Fixed internal gear of a two-stage planetary gearhead, clamped between two aluminium housings. z = 0 is the front housing's rear face; z runs to the rear.

- The rear housing's front face is at z = 17. Both housings have 52 mm sockets on the axis, 5.5 mm deep in front and 9.5 mm behind. The first 1.3 mm of each socket is 53.6 mm wide and holds an O-ring, 52 x 1 mm, that seals on this part's spigot.
- Output planets: three of 24 teeth, centres 18 mm from the axis, z = -3.5 to 9.8. Input planets: three of 36 teeth, centres 15 mm out, z = 17.5 to 25.9, with the 0.3 mm that their carrier can float to the rear. All module 0.5, 20 degrees.
- Peak load 133 N on each output planet's mesh and 53 N on each input planet's, in both directions.
- Four M4 tie screws pass at (±15.9, ±25.4). A 3 mm dowel, held by this part, stands at (25.4, 15.9).
- M5 flange screws with 8.5 mm heads, on a 70 mm circle at the corners, are put in past it.
- Room: 60 mm square. Runs in grease.
- 2,000 a year.

Both planet sets reach the same pitch circle, 2 x (18 + 6) = 2 x (15 + 9) = 48 mm, so one ring of 96 teeth serves both stages.

The teeth run the full 31 mm, from z = -5 to 26. A broach can then cut every gap in a straight pass, and both planet faces stay covered through their end play. 42CrMo4 is heat-treated as tube before turning, so no hardening distorts the teeth afterwards.

Spigots of 51.95 mm centre the ring in both sockets. The wall over the tooth roots is only 1.35 mm there, but past the O-rings the sockets surround it with 0.05 mm of play. Between the housings the body fills the 60 mm square, which leaves room for 4.5 mm screw holes and a 2.98 mm hole that grips the dowel. Corner flutes of 5.5 mm radius, centred on the flange screws, let their heads and a key pass. The steel is blackened against rust, as its middle is the outside of the gearhead.

The part in CadQuery (millimetres):

```python
"""Ring gear. One ring of teeth serves both stages."""

from math import acos, cos, degrees, pi, radians, sin, sqrt, tan
import cadquery as cq

SQUARE = 60
BOLT_CIRCLE = 70
EDGE_BREAK = 0.3
SLIP = 0.05  # a spigot is so much under its bore
CLEARANCE = {2: 2.4, 2.5: 2.9, 3: 3.4, 4: 4.5}
RING_Y = 38
INPUT_Y = 55
FLUTE_R, CREST_CHAMFER = 5.5, 2
FLUTE_WALL = BOLT_CIRCLE / 2 / sqrt(2) - FLUTE_R
RING_SPIGOT_D, RING_FRONT_SPIGOT, RING_REAR_SPIGOT = 52, 5, 9
TIE_CIRCLE = 60
TIE_ANGLE = 58
DOWEL_HOLE = 2.98
DOWEL_ANGLE = 32
MODULE, PRESSURE_ANGLE, BACKLASH = 0.5, 20, 0.02
RING_TEETH = 96


def polar(r, angle):
    return r * cos(radians(angle)), r * sin(radians(angle))


def four(circle, angle):
    """Four places on a circle, mirrored about both axes."""
    return [polar(circle / 2, a) for a in (angle, 180 - angle, 180 + angle, -angle)]


TIES = four(TIE_CIRCLE, TIE_ANGLE)
DOWEL = polar(TIE_CIRCLE / 2, DOWEL_ANGLE)


def solid_of(contour):
    """The solid between a contour of (diameter, z) points and the axis."""
    points = [(0, contour[0][1]), *contour, (0, contour[-1][1])]
    return (
        cq.Workplane("XZ")
        .polyline([(d / 2, z) for d, z in points])
        .close()
        .revolve(360, (0, 0), (0, 1))
    )


def plain(d, z0, z1, edge=EDGE_BREAK):
    """A round contour with both edges broken; a negative edge makes it a bore's."""
    return [(d - 2 * edge, z0), (d, z0 + abs(edge)), (d, z1 - abs(edge)), (d - 2 * edge, z1)]


def tooth_points(teeth, addendum, dedendum, thinning, rounding):
    """The root's radius, then radius and half angle of an involute tooth at the start, the middle and the tip of its flank."""
    pitch_r, alpha = MODULE * teeth / 2, radians(PRESSURE_ANGLE)
    base_r, root_r, tip_r = pitch_r * cos(alpha), pitch_r - dedendum * MODULE, pitch_r + addendum * MODULE

    def half_angle(r):
        a = acos(min(base_r / r, 1))
        return degrees((pi * MODULE / 2 - thinning) / 2 / pitch_r + tan(alpha) - alpha - tan(a) + a)

    start = max(base_r, root_r + rounding * MODULE)
    return root_r, *[(r, half_angle(r)) for r in (start, (start + tip_r) / 2, tip_r)]


def gear_outline(teeth, z=0, addendum=1, dedendum=1.25, thinning=BACKLASH, rounding=0.35):
    """Spur teeth with round roots, the first centred on +x."""
    root_r, start, middle, tip = tooth_points(teeth, addendum, dedendum, thinning, rounding)
    step = 360 / teeth

    def on_tooth(k, flank_point, side):
        return cq.Vector(*polar(flank_point[0], k * step + side * flank_point[1]), z)

    arcs = [three for k in range(teeth) for three in (
        [on_tooth(k, p, -1) for p in (start, middle, tip)],
        [on_tooth(k, tip, side) for side in (-1, 0, 1)],
        [on_tooth(k, p, 1) for p in (tip, middle, start)],
        [on_tooth(k, start, 1), on_tooth(k + 0.5, (root_r, 0), 0), on_tooth(k + 1, start, -1)])]
    return cq.Wire.assembleEdges([cq.Edge.makeThreePointArc(*three) for three in arcs])


def fluted_square(length):
    """The gear body: a square with a flute behind each flange hole."""
    flutes = (
        cq.Workplane("XY")
        .rarray(2 * FLUTE_WALL + SQUARE, 2 * FLUTE_WALL + SQUARE, 2, 2)
        .rect(SQUARE, SQUARE)
        .extrude(length)
        .edges("|Z")
        .fillet(FLUTE_R)
    )
    return (
        cq.Workplane("XY")
        .rect(SQUARE, SQUARE)
        .extrude(length)
        .cut(flutes)
        .edges("|Z")
        .edges("<X or >X or <Y or >Y")
        .chamfer(CREST_CHAMFER)
    )


RING_LENGTH = INPUT_Y - RING_Y
RING_SPIGOTS = plain(RING_SPIGOT_D - SLIP, -RING_FRONT_SPIGOT, RING_LENGTH + RING_REAR_SPIGOT)
RING_TOOTH_FORM = dict(addendum=1.25, dedendum=1, thinning=-BACKLASH, rounding=0)

teeth = (
    cq.Workplane("XY", origin=(0, 0, -RING_FRONT_SPIGOT))
    .add(gear_outline(RING_TEETH, -RING_FRONT_SPIGOT, **RING_TOOTH_FORM))
    .toPending()
    .extrude(RING_FRONT_SPIGOT + RING_LENGTH + RING_REAR_SPIGOT, combine=False)
)

ring = (
    fluted_square(RING_LENGTH)
    .faces(">Z")
    .edges()
    .chamfer(EDGE_BREAK)
    .union(solid_of(RING_SPIGOTS))
    .pushPoints(TIES)
    .circle(CLEARANCE[4] / 2)
    .cutBlind(RING_LENGTH)
    .pushPoints([DOWEL])
    .circle(DOWEL_HOLE / 2)
    .cutBlind(RING_LENGTH)
    .cut(teeth)
)

result = ring
```
